Two side members join the root and tip of each swinging track frame on our robot. They are alike, one on each side, 80 a year in all.

Take x from the frame's pivot and y from its centreline. The root block ends at x = 345 and the tip block runs from 435 to 530. Both are aluminium, 62 mm high, with side faces 64 mm apart. Screw heads in the root block's sides must stay free up to x = 241. The tip wheels can come back to x = 532. Stay within y = ±66, clear of the track and its horns; the track's edge is 28 mm outside the side faces.

In the tip block two 16 mm guide rods lie at y = -19.5 and y = 19.5, and each member clamps one of them. One screw through the first member, at x = 517, y = -19, must reach and clamp the rod there; the second member is the same part turned over about x, so its screw lies at y = 19 and clamps the other rod. Rubble pushes on the tip axle, at x = 640, with 1,900 N in the y direction. The frame works wet and dirty.

A flat bar on each side is enough, since the push at the tip bends it on edge. I make it 252 × 56 × 10 mm, laser-cut from 6061-T6 and finished on the mill. It runs from x = 275 to 527, which leaves 5 mm to the wheels at their rearmost.

It has twelve M6 holes, three in each of four rows. Their counterbores are 6 deep, so the heads of the eleven fixing screws lie flush. The weakest section is the row at x = 330. If the two beams took the whole moment there, it would be 1,900 × 310 mm = 589 N m on 5,500 mm³, or 107 MPa. The alloy yields at about 275.

The screw place at x = 517, y = -19 has the same hole as the others and takes a longer screw, which bears on the rod and not on the beam. Six shallow grooves, 3 deep, run between the screw rows and not through them.

CAD program (build123d, mm):

```python
"""Pod beam."""

import math
from build123d import *

METRIC = {3: (0.5, 3.4, 5.5, 5.7, 1.65, 2.5), 4: (0.7, 4.5, 7, 7.6, 2.2, 3), 5: (0.8, 5.5, 8.5, 9.5, 2.75, 4),
          6: (1, 6.6, 10, 10.5, 3.3, 5), 8: (1.25, 9, 13, 14, 4.4, 6), 10: (1.5, 11, 16, 17.5, 5.5, 8),
          12: (1.75, 13.5, 18, 21, 6.6, 10)}
GROOVE_W, GROOVE_DEPTH = 11, 3
BEAM, BEAM_HALF, BEAM_T = (275, 527), 28, 10
BEAM_SCREWS = [(x, y) for x in (287, 330, 460, 517) for y in (-19, 0, 19)]
BEAM_GROOVES, BEAM_GROOVE_Y = [(295, 322), (338, 452), (468, 509)], 10
HIGH = (Align.CENTER, Align.CENTER, Align.MAX)
UP = (0, 0, 1)


def facing(point, way):
    """A place whose z axis points that way."""
    return Plane(point, z_dir=way).location


def spots(points, z, way=UP):
    return [facing((x, y, z), way) for x, y in points]


def drilled(places, d, depth):
    with Locations(*places):
        Cylinder(d / 2, depth, align=HIGH, mode=Mode.SUBTRACT)


def clearance(places, m, depth, sunk=0):
    """ISO 273 medium hole, counterbored for a cap head if sunk."""
    drilled(places, METRIC[m][1], depth)
    if sunk:
        drilled(places, METRIC[m][2] + 1, sunk)


def slab(outline, z0, z1, mode=Mode.ADD):
    """A flat outline extruded between two heights."""
    extrude(Pos(0, 0, z0) * outline, amount=z1 - z0, dir=UP, mode=mode)


def rounded(corners):
    """A polygon of (x, y, corner radius)."""
    points, ends = [Vector(x, y) for x, y, _ in corners], []
    with BuildSketch() as outline:
        with BuildLine():
            for before, at, after, (*_, r) in zip(points[-1:] + points, points, points[1:] + points, corners):
                back, on = (before - at).normalized(), (after - at).normalized()
                reach = r / math.tan(math.radians(back.get_angle(on) / 2))
                ends.append((at + back * reach, at + on * reach))
                if r:
                    TangentArc(*ends[-1], tangent=-back)
            for (_, start), (end, _) in zip(ends, ends[1:] + ends):
                if (end - start).length > 1e-6:
                    Line(start, end)
        make_face()
    return outline.sketch


def oblong(x, half, r):
    return rounded([(x[0], -half, r), (x[1], -half, r), (x[1], half, r), (x[0], half, r)])


def strokes(lines, width):
    """Round-ended slots, each from one point to another."""
    with BuildSketch() as slots:
        for a, b in lines:
            SlotCenterPoint(((a[0] + b[0]) / 2, (a[1] + b[1]) / 2), b, width)
    return slots.sketch


def grooves(stretches, y):
    return strokes([((a + GROOVE_W / 2, s * y), (b - GROOVE_W / 2, s * y)) for a, b in stretches for s in (-1, 1)], GROOVE_W)


with BuildPart() as beam:
    slab(oblong(BEAM, BEAM_HALF, 3), 0, BEAM_T)
    slab(grooves(BEAM_GROOVES, BEAM_GROOVE_Y), BEAM_T - GROOVE_DEPTH, BEAM_T, Mode.SUBTRACT)
    clearance(spots(BEAM_SCREWS, BEAM_T), 6, BEAM_T, 6)

result = beam.part
```
